Please design the plate that ties a welding robot's pedestal to a concrete floor. Take the centre of its upper face as datum.

A square box column, 250 mm across, is welded upright on that centre. Four upright ribs, 8 mm thick, stand on the two centre lines and reach 222 mm out. Four M16 floor anchors go at ±220 mm in x and ±215 mm in y. Some floors have reinforcement in the way, so the fitter needs other places to drill.

The robot and pedestal weigh 260 kg. In a hard stop the arm tips the pedestal with about 3 kN m, in any direction. The foot may take up 600 mm square at most. It stands indoors, among weld spatter and dust. We build 400 a year.

The plate has to carry anchor pull back to the column without flexing, since any tilt here is magnified at the torch. Tipped squarely, two anchors share 3,000 / 0.43 = 7 kN. They pull 90 mm outside the column's face, so a 500 mm wide, 20 mm thick section sees 7,000 × 90 / 33,300 = 19 MPa. Strength would allow less, but a 10 mm plate would flex eight times as much.

S235 welds readily to column and ribs. The plate is plasma cut to 500 mm square with 20 mm corner radii, then drilled. That leaves 21 mm of steel outside the 18 mm anchor holes.

Eight spare holes of 22 mm lie at 222 and 110 mm from the centre lines, two along each side and clear of the ribs. If an anchor hits a bar, the fitter moves to one of them. The plate is painted once the pedestal is welded.

CAD program (build123d, mm):

```python
"""Floor plate. The origin is the centre of its underside; the brief's datum, on the upper face, is at z = 20."""

import math
from typing import NamedTuple
from build123d import *

FLOOR_T = 20
POINT = 0.5 / math.tan(math.radians(70))  # height of a drill's point, in diameters
PITCH = {3: 0.5, 4: 0.7, 5: 0.8, 6: 1, 8: 1.25, 10: 1.5, 12: 1.75, 14: 1.5, 16: 2, 20: 1.5, 32: 1.5}


def up(z):
    return Pos(0, 0, z)


def grid(w, h, x=0, y=0):
    return [(x + i * w / 2, y + j * h / 2) for i, j in ((-1, -1), (1, -1), (1, 1), (-1, 1))]


def spun(contour):
    """The solid that a contour of (diameter, z) sweeps about z."""
    return Solid.revolve(Face(Wire.make_polygon([(d / 2, 0, z) for d, z in contour])), 360, Axis.Z)


class Drilled(NamedTuple):
    """Holes that go down from a face; thread is the tapped length."""
    face: Location
    spots: list
    d: float
    depth: float
    thread: float = 0
    reamed: bool = False

    @property
    def drill(self):
        return round(self.d - PITCH[self.d] + 0.01, 1) if self.thread else self.d

    def tool(self):
        mouth = [(self.d, 0), (self.d, -self.thread), (self.drill, -self.thread)] if self.thread else [(self.d, 0)]
        return spun([(0, 0), *mouth, (self.drill, -self.depth), (0, -self.depth - POINT * self.drill)])


def machine(*features):
    """Cuts features from the part that is being built."""
    if features:
        add([feature.tool().moved(feature.face * Pos(*spot)) for feature in features for spot in feature.spots], mode=Mode.SUBTRACT)


def plate(plane, outline, t, radius=0, corners=None):
    """A flat leg, t thick above the plane; the corners listed (or all) are rounded."""
    with BuildSketch(plane) as leg:
        Polygon(*outline, align=None)
        if radius:
            chosen = [outline[k] for k in corners or range(len(outline))]
            fillet([v for v in leg.vertices() if any(math.dist((v.X, v.Y), c) < 0.01 for c in chosen)], radius)
    extrude(leg.sketch, t, dir=plane.z_dir)


FLOOR_W = 500
ANCHORS = grid(440, 430)
SPARE_ANCHORS = grid(444, 220) + grid(220, 444)
ANCHOR_HOLE = 18
SPARE_ANCHOR_HOLE = 22
FLOOR_PLATE_CUTS = {"anchor holes": Drilled(up(FLOOR_T), ANCHORS, ANCHOR_HOLE, FLOOR_T + 1), "spare holes": Drilled(up(FLOOR_T), SPARE_ANCHORS, SPARE_ANCHOR_HOLE, FLOOR_T + 1)}

with BuildPart() as floor:
    plate(Plane.XY, grid(FLOOR_W, FLOOR_W), FLOOR_T, 20)
    machine(*FLOOR_PLATE_CUTS.values())

result = floor.part
```
